A robot sees all round with one camera that looks straight up inside a clear tube of 19 mm bore, at a reflector hung from the tube's cap. From the cap's flat lower face as datum, the camera's lens lies 72 mm below on the same axis, and a central 2.2 mm hole runs up through the cap to a screw seat 7 mm above. The picture must take in the floor round the robot, the whole horizon and at least 20° above it; the reflector carries only its own weight and knocks, must stay bright in indoor air, and is needed 35 times a year.

A dome that faces down sends a ring-shaped view into the camera. With a sphere of 8 mm radius cut at 14 mm diameter, the surface at the rim leans asin(7/8) = 61°. A nearly upright ray there turns to about 122° from straight down, more than 30° above the horizon. The horizon itself falls inside the rim, and the floor nearer the middle.

At 14 mm across, the mirror leaves 2.5 mm to the tube all round.

I turn it from brass, which cuts to a fine surface, then polish it and plate it with bright nickel and a thin layer of chrome so that it doesn't tarnish. The back is tapped first, so that the finished dome is never clamped.

An M2 × 10 screw from the cap's seat reaches 3 mm into the mirror. The thread is 3.7 mm deep and its drilling ends at 5 mm, which leaves 1 mm of brass under the dome's tip. The total height is 6 mm.

The model, in CadQuery:

```python
"""Mirror. Polished spherical mirror of the all-round camera."""

import math
import cadquery as cq

MIRROR_D, MIRROR_H, MIRROR_R = 14, 6, 8

MIRROR_RIM = -MIRROR_H + MIRROR_R - math.sqrt(MIRROR_R**2 - (MIRROR_D / 2) ** 2)
half_angle = math.asin(MIRROR_D / 2 / MIRROR_R) / 2
arc_middle = (MIRROR_R * math.sin(half_angle), -MIRROR_H + MIRROR_R - MIRROR_R * math.cos(half_angle))

# A section of (r, z) points revolved about z.
result = (
    cq.Workplane("XZ")
    .moveTo(MIRROR_D / 2, 0)
    .lineTo(1, 0)
    .lineTo(1, -3.7)
    .lineTo(0.8, -3.7)
    .lineTo(0.8, -4.5)
    .lineTo(0, -5)
    .lineTo(0, -MIRROR_H)
    .threePointArc(arc_middle, (MIRROR_D / 2, MIRROR_RIM))
    .close()
    .revolve(360, (0, 0, 0), (0, 1, 0))
)
```
